Sides, rear and inner floor of a 3 kg sumo robot are wanted as a guard for boards whose screw terminals reach 66.6 mm over the ring (x back from the blade's edge, y from the middle, z up; 300 a year, indoors, 200 mm gauge). It lies on a base plate at z 10.5, shares its M3 screws at (45, ±35/±90), (83.5/122, ±78), (131/173.4, ±68), (174, 0) and (71, ±45), lets through bracket tabs 26.5 x 6 at (154.3, ±68), and clears 37 mm gearmotors (x 160, z 26.6, y 6–65) and 41 mm wheels (x 156.5, z 20.5, y 75–96). In front it meets 1.5 mm armour, whose foot is screwed down on the floor and whose outer face rises from (53.5, z 13.5) at 50° and from z 47 at 75°, narrowing from y ±99.3 to ±85.3 at the top; sensors look out sideways at x 103.5, z 29.3 through lenses 17 x 7 mm, and an opponent may push 30 N sideways at the upper rear corner.

I fold floor, side walls and rear wall from one 1.5 mm S355 sheet. Three bends replace separate walls and their joints, and the rear corners stay open, so nothing is welded. Powder coat finishes it.

The side walls lean in by 15° to follow the armour, with a 0.5 mm seam. They end at z 69, above the terminals. Across the rounded lower bends the shell is about 199 mm wide, inside the gauge.

The arch tops out at z 43 on the wall's outer face and, since the wall leans, at z 42.6 on its inner face, 1.6 mm over the tyre. It leaves the wall's rear end as an arm, with only a 2.8 mm strip down to the floor behind the wheel. With 30 N at the corner and 30 mm of lever, the section over the arch sees 30 x 30 / 10 mm³ = about 90 MPa; the strip is still to be tested.

The floor windows are 25 mm wide, since the gearbox measures 22.8 mm across at the floor's top face. Each side window is at least 21.5 mm wide for the 17 mm lens. Four stepped slots in each side and three pointed ones in the rear complete the cut-outs.

The model, in CadQuery:

```python
"""Shell. The floor's underside lies on z = 0."""

from math import cos, radians, sin, tan
import cadquery as cq

SIDES = (-1, 1)  # left, right
PLATE = 2.5
SHEET = 1.5
BRACKET_T = 6
INSIDE_R = 1.5 * SHEET  # of bends; the sheet is S355
OUTSIDE_R = INSIDE_R + SHEET
M3_CLEAR = 3.4
BASE_Z = 8
BASE_TOP = BASE_Z + PLATE
WHEEL_NOTCH_Y, WHEEL_NOTCH_R = 73, 4
MOTOR_WINDOW_Y = (4.5, 65.3)
FLOOR_WINDOW = 25
REAR_SCREW = (174, 0)
FLOOR_TOP = BASE_TOP + SHEET
FLOOR_FRONT, FLOOR_FRONT_Y = 40.5, 94  # the edge sensors' wires pass beside it
LEAN, RIM_Z, RIM_Y, SIDE_REAR = 15, 69, 85, 179.5
SEAM = 0.5  # between side wall and armour
ARCH_X, ARCH_Z, ARCH_R = (136.5, 176.7), 43, 10
SIDE_WINDOW_X, SIDE_WINDOW_Z, SIDE_WINDOW_W = 102.3, (23.5, 34.6), (25.5, 21.5)
VENT_X, VENT_W, VENT_PITCH, VENT_COUNT = 154.4, 3.3, 5, 4
VENT_Z, VENT_FIRST, VENT_STEP, VENT_POINT = 50.6, 53.8, 3.5, 1.8
REAR_X, REAR_LEAN, REAR_Z, REAR_Y = 182.3, 4, 68.2, 83.6
REAR_FOOT_Y = 95
REAR_BEND_Y, REAR_RELIEF = 70, 2
REAR_SLOT_FOOT = 30
REAR_MID_SLOT, REAR_MID_TIP = (5, 56.4), 58.5  # half width and shoulder; tip
REAR_SIDE_SLOT = ((12.5, 53), (17.5, 51.3))
FOOT_BACK = 53.5
FOOT_TOP = FLOOR_TOP + SHEET
FOOT_SCREWS = [(45, y) for y in (-90, -35, 35, 90)]  # three threads in the foot, which outlast the screw
RAMP = 50
KNEE_Z = 47
BAND = 75
AXLE_X = 156.5
MOTOR_Y, MOTOR_OFFSET, MOTOR_CLOCK = 65, 7, 30
MOTOR_PCD = 31
MOTOR_X = AXLE_X + MOTOR_OFFSET * sin(radians(MOTOR_CLOCK))
BRACKET_Y = MOTOR_Y + BRACKET_T / 2
BRACKET_TAB_X = (141, 167.5)
BRACKET_PLAY = 0.25
BRACKET_FRONT_SCREW = 131
BRACKET_REAR_SCREW = MOTOR_X + MOTOR_PCD / 2 * cos(radians(330))  # the rear one has the x of a motor screw
POSTS = [(x, s * 78) for s in SIDES for x in (83.5, 122)]
BATTERY_X = 97
TRAY_SCREWS = [(BATTERY_X - 26, s * 45) for s in SIDES]


def setback(angle, radius):
    return radius * tan(radians(abs(angle)) / 2)


BRACKET_HOLES = [(x, s * BRACKET_Y) for s in SIDES for x in (BRACKET_FRONT_SCREW, BRACKET_REAR_SCREW)]
FLOOR_SCREWS = [*POSTS, *BRACKET_HOLES, REAR_SCREW]
BASE_SUNK_HOLES = FOOT_SCREWS + FLOOR_SCREWS

RAMP_L = (KNEE_Z - FOOT_TOP) / sin(radians(RAMP))
KNEE_X = FOOT_BACK + RAMP_L * cos(radians(RAMP))
SIDE_FOLD, REAR_FOLD = 90 + LEAN, 90 - REAR_LEAN
SIDE_Y = RIM_Y + (RIM_Z - BASE_TOP) * tan(radians(LEAN))
SIDE_BEND_Y = SIDE_Y - setback(SIDE_FOLD, OUTSIDE_R)  # where the floor ends and the bends start
REAR_BEND_X = REAR_X - setback(REAR_FOLD, OUTSIDE_R)
SIDE_FOOT_Z = BASE_TOP + setback(SIDE_FOLD, OUTSIDE_R) * cos(radians(LEAN))  # where the wall leaves its bend
REAR_FOOT_Z = BASE_TOP + setback(REAR_FOLD, OUTSIDE_R) * cos(radians(REAR_LEAN))


def behind_ramp(z):
    return FOOT_BACK + (z - FOOT_TOP) / tan(radians(RAMP)) + (SHEET + SEAM) / sin(radians(RAMP))


def behind_band(z):
    return KNEE_X + (z - KNEE_Z) / tan(radians(BAND)) + (SHEET + SEAM) / sin(radians(BAND))


SIDE_FRONT = behind_ramp(SIDE_FOOT_Z)


def side(x, z):
    """A point on the side wall's outer face, in the plane of the wall"""
    return (x, (z - BASE_TOP) / cos(radians(LEAN)))


def rear(y, z):
    """A point on the rear wall's outer face, in the plane of the wall"""
    return (y, (z - BASE_TOP) / cos(radians(REAR_LEAN)))


def panel(points):
    return cq.Workplane("XY").polyline(points).close().extrude(SHEET)


# floor
relief_x, relief_y = REAR_BEND_X - 0.5, REAR_BEND_Y + REAR_RELIEF
arch_mid, arch_w = sum(ARCH_X) / 2, ARCH_X[1] - ARCH_X[0]
wheel_notch = (
    cq.Workplane("XY")
    .moveTo(arch_mid, WHEEL_NOTCH_Y + 25)
    .rect(arch_w, 50)
    .extrude(SHEET)
    .edges("|Z and <Y")
    .fillet(WHEEL_NOTCH_R)
)
floor = (
    panel([
        (FLOOR_FRONT, 0), (REAR_BEND_X, 0), (REAR_BEND_X, REAR_BEND_Y), (relief_x, REAR_BEND_Y),
        (relief_x, relief_y), (SIDE_REAR, relief_y), (SIDE_REAR, SIDE_BEND_Y),
        (SIDE_FRONT, SIDE_BEND_Y), (SIDE_FRONT, FLOOR_FRONT_Y), (FLOOR_FRONT, FLOOR_FRONT_Y)])
    .cut(wheel_notch)
    .mirror("XZ", union=True)
)

# screw holes, the motors' windows and the brackets' slots
openings = (
    cq.Workplane("XY")
    .pushPoints(BASE_SUNK_HOLES + TRAY_SCREWS)
    .circle(M3_CLEAR / 2)
    .extrude(SHEET)
    .pushPoints([(MOTOR_X, s * sum(MOTOR_WINDOW_Y) / 2) for s in SIDES])
    .rect(FLOOR_WINDOW, MOTOR_WINDOW_Y[1] - MOTOR_WINDOW_Y[0])
    .extrude(SHEET)
    .pushPoints([(sum(BRACKET_TAB_X) / 2, s * BRACKET_Y) for s in SIDES])
    .rect(BRACKET_TAB_X[1] - BRACKET_TAB_X[0] + 2 * BRACKET_PLAY, BRACKET_T + 2 * BRACKET_PLAY)
    .extrude(SHEET)
)
floor = floor.cut(openings)

# side wall with its wheel arch, drawn flat
knee_z = KNEE_Z - (SHEET + SEAM) * cos(radians((RAMP + BAND) / 2)) / cos(radians((BAND - RAMP) / 2))
arch = (
    cq.Workplane("XY")
    .moveTo(arch_mid, 0)
    .rect(arch_w, 2 * side(0, ARCH_Z)[1])
    .extrude(SHEET)
    .edges("|Z and >Y")
    .fillet(ARCH_R)
)
side_wall = (
    panel([
        side(SIDE_FRONT, SIDE_FOOT_Z), side(SIDE_REAR, SIDE_FOOT_Z), side(SIDE_REAR, RIM_Z),
        side(behind_band(RIM_Z), RIM_Z), side(behind_ramp(knee_z), knee_z)])
    .edges("|Z and >X and >Y")
    .fillet(1)
    .cut(arch)
)
# sensor window and stepped vents
(z0, z1), (w0, w1) = SIDE_WINDOW_Z, SIDE_WINDOW_W
side_wall = side_wall.cut(panel([side(SIDE_WINDOW_X + w / 2, z) for w, z in ((-w0, z0), (w0, z0), (w1, z1), (-w1, z1))]))
for i in range(VENT_COUNT):
    x, top = VENT_X + i * VENT_PITCH, VENT_FIRST + i * VENT_STEP
    side_wall = side_wall.cut(
        panel([side(x, VENT_Z), side(x + VENT_W, VENT_Z), side(x + VENT_W, top + VENT_POINT), side(x, top)]))

# side wall in its place, with its bend on both sides of the arch
side_plane = cq.Plane(origin=(0, SIDE_Y, 0), xDir=(1, 0, 0), normal=(0, -cos(radians(LEAN)), -sin(radians(LEAN))))
wing = cq.Workplane(obj=side_wall.val().moved(cq.Location(side_plane)))
for x0, x1 in ((SIDE_FRONT, ARCH_X[0]), (ARCH_X[1], SIDE_REAR)):
    wing = wing.union(
        cq.Workplane("XZ", origin=(0, SIDE_BEND_Y, 0))
        .moveTo((x0 + x1) / 2, SHEET / 2)
        .rect(x1 - x0, SHEET)
        .revolve(SIDE_FOLD, (0, OUTSIDE_R), (1, OUTSIDE_R))
    )

# rear wall, drawn flat
rear_wall = (
    panel([rear(-REAR_FOOT_Y, REAR_FOOT_Z), rear(REAR_FOOT_Y, REAR_FOOT_Z), rear(REAR_Y, REAR_Z), rear(-REAR_Y, REAR_Z)])
    .edges("|Z and >Y")
    .fillet(1)
)
# pointed slots of the rear wall
inner, outer = REAR_SIDE_SLOT
for s in SIDES:
    rear_wall = rear_wall.cut(panel([
        rear(s * inner[0], REAR_SLOT_FOOT), rear(s * inner[0], inner[1]),
        rear(s * outer[0], outer[1]), rear(s * outer[0], REAR_SLOT_FOOT)]))
half_w, shoulder = REAR_MID_SLOT
rear_wall = rear_wall.cut(panel([
    rear(-half_w, REAR_SLOT_FOOT), rear(half_w, REAR_SLOT_FOOT), rear(half_w, shoulder),
    rear(0, REAR_MID_TIP), rear(-half_w, shoulder)]))

# rear wall in its place, and its bend
rear_plane = cq.Plane(origin=(REAR_X, 0, 0), xDir=(0, -1, 0), normal=(-cos(radians(REAR_LEAN)), 0, sin(radians(REAR_LEAN))))
rear_bend = (
    cq.Workplane("YZ", origin=(REAR_BEND_X, 0, 0))
    .moveTo(0, SHEET / 2)
    .rect(2 * REAR_BEND_Y, SHEET)
    .revolve(REAR_FOLD, (0, OUTSIDE_R), (-1, OUTSIDE_R))
)
back = cq.Workplane(obj=rear_wall.val().moved(cq.Location(rear_plane))).union(rear_bend)

result = floor.union(wing).union(wing.mirror("XZ")).union(back)
```
